An arm of a spraying drone folds down at a two-part round joint. A sleeve round the joint must lock it straight, worked by a gloved hand. Positions run along the arm from the split face, outward positive.

- Inner half: male thread M48 x 1.5 from −17 to −9, then 46.2 mm across up to the split.
- Outer half: 46.2 mm across up to a shoulder at 22, where it has tapered to 45.4; then 43.5 mm.
- The sleeve pulls on that shoulder and keeps both halves in line.
- Undone, it slides outward until it meets screw heads at 54.2. Its inner end must then stand at 10 or beyond, or the arm can't reach 90°.
- It must not shake loose in flight; an O-ring 46 x 1.5 is at hand.
- Rain, spray and mud.
- Make 1,800 a year.

The open position fixes the length: 54.2 less 10 leaves 44.2 mm at most. The sleeve is 43 mm long, from −17 to 26, so 1.2 mm remain. It is turned and threaded from 6061-T6 tube, then anodised.

- **Bore:** 46.4 mm over 46.2, 0.1 mm a side, which lines up the two halves.
- **Lip:** 4 mm long and 43.7 mm inside. It catches the shoulder at 22 and still slides over the 43.5 mm part behind it.
- **Thread:** it runs out into a 4 mm groove and lets go after 8 mm, 5.3 turns.
- **O-ring groove:** 48.7 mm across leaves 1.25 mm for the 1.5 mm ring. That 17% squeeze is the drag against shaking loose.
- **Grip:** 24 flutes, 0.7 mm deep, in a 53 mm outside. Over the O-ring groove they still leave 1.45 mm of wall.

The model, in FreeCAD:

```python
"""Lock sleeve."""

import FreeCAD as App
import Part
from FreeCAD import Vector

LOCK_THREAD = 48
COLLAR_L = 22
SLEEVE_D, SLEEVE_X, SLEEVE_END_D, SLEEVE_TAPER = 53, (-17, 26), 47.5, 4.5
SLEEVE_BORE, SLEEVE_LIP_D = 46.4, 43.7
SLEEVE_GROOVE, SLEEVE_GROOVE_D = (-8, -4), 48.4
O_RING_GROOVE = (16, 18)
O_RING_GROOVE_D = 48.7
FLUTES, FLUTE_D, FLUTE_DEPTH, FLUTE_FROM = 24, 8, 0.7, -12
EDGE = 0.5  # chamfer round the outside of the inner end


def turn_about_x(profile):
    """Revolves a list of (x, diameter) into a solid."""
    points = [Vector(x, d / 2, 0) for x, d in profile]
    section = Part.Face(Part.makePolygon(points + points[:1]))
    return section.revolve(Vector(0, 0, 0), Vector(1, 0, 0), 360)


SLEEVE_OUTSIDE = [
    (SLEEVE_X[0], SLEEVE_D - 2 * EDGE), (SLEEVE_X[0] + EDGE, SLEEVE_D), (SLEEVE_X[1] - SLEEVE_TAPER, SLEEVE_D), (SLEEVE_X[1], SLEEVE_END_D)]
SLEEVE_INSIDE = [
    (SLEEVE_X[1], SLEEVE_LIP_D), (COLLAR_L, SLEEVE_LIP_D), (COLLAR_L, SLEEVE_BORE),
    (O_RING_GROOVE[1], SLEEVE_BORE), (O_RING_GROOVE[1], O_RING_GROOVE_D), (O_RING_GROOVE[0], O_RING_GROOVE_D), (O_RING_GROOVE[0], SLEEVE_BORE),
    (SLEEVE_GROOVE[1], SLEEVE_BORE), (SLEEVE_GROOVE[1], SLEEVE_GROOVE_D), (SLEEVE_GROOVE[0], SLEEVE_GROOVE_D), (SLEEVE_GROOVE[0], LOCK_THREAD), (SLEEVE_X[0], LOCK_THREAD)]
FLUTE_R = SLEEVE_D / 2 - FLUTE_DEPTH + FLUTE_D / 2

sleeve = turn_about_x(SLEEVE_OUTSIDE + SLEEVE_INSIDE)
flute = Part.makeCylinder(FLUTE_D / 2, SLEEVE_X[1] - FLUTE_FROM, Vector(FLUTE_FROM, 0, FLUTE_R), Vector(1, 0, 0))
flutes = [flute.rotated(Vector(0, 0, 0), Vector(1, 0, 0), i * 360 / FLUTES) for i in range(FLUTES)]
sleeve = sleeve.cut(flutes).removeSplitter()

result = sleeve
Part.show(result)
```
